A small touch display tilts on a hinge and must stay wherever a visitor leaves it. Something between the hinge's faces has to supply the friction.

- The display's arm ends in a plastic knuckle, 14 mm in diameter and 26 mm wide, between two plastic cheeks 27.7 mm apart.
- An M5 screw runs through all of them on the knuckle's axis; a lock nut draws the cheeks together.
- The display's weight turns the hinge with up to 0.35 N m. About 2 N m of holding torque is wanted, so that a finger on the screen doesn't move it.
- One piece goes on each side of the knuckle: four a year.
- Movement is slow and by hand, indoors.

Plastic on plastic slips easily and loses its grip as it settles. A rubber ring has high friction and stays sprung, so the lock nut's setting lasts. NBR sheet, laser cut, gives the ring without a tool.

The outside is 14 mm, the full face of the knuckle, because friction works best at a large radius. The bore is 5.3 mm, to slide over the M5 screw. The gap on each side is (27.7 - 26) / 2 = 0.85 mm, so a 1 mm ring is squeezed by 15%.

The ring's effective radius is about 5.1 mm. With a friction coefficient of 0.6, two rings need 2,000 / (2 x 0.6 x 5.1) = 330 N of clamping for 2 N m. On 132 mm² of rubber that is 2.5 MPa. The coefficient is an assumption, so the nut is set by feel on the finished hinge.

The part in build123d (millimetres):

```python
"""Friction washer."""

from build123d import *

FRICTION_WASHER = (14, 5.3, 1)
LOW = (Align.CENTER, Align.CENTER, Align.MIN)
Z = Vector(0, 0, 1)


def boss(at, along, d, length, mode=Mode.ADD):
    with Locations(Plane(at, z_dir=along)):
        Cylinder(d / 2, length, align=LOW, mode=mode)


def hole(at, along, d, depth):
    boss(at, along, d, depth, Mode.SUBTRACT)


def make_ring(outside, bore, height):
    """A flat ring that stands on z = 0, round the z axis."""
    with BuildPart() as ring:
        Cylinder(outside / 2, height, align=LOW)
        hole((0, 0, 0), Z, bore, height)
    return ring.part


result = make_ring(*FRICTION_WASHER)
```
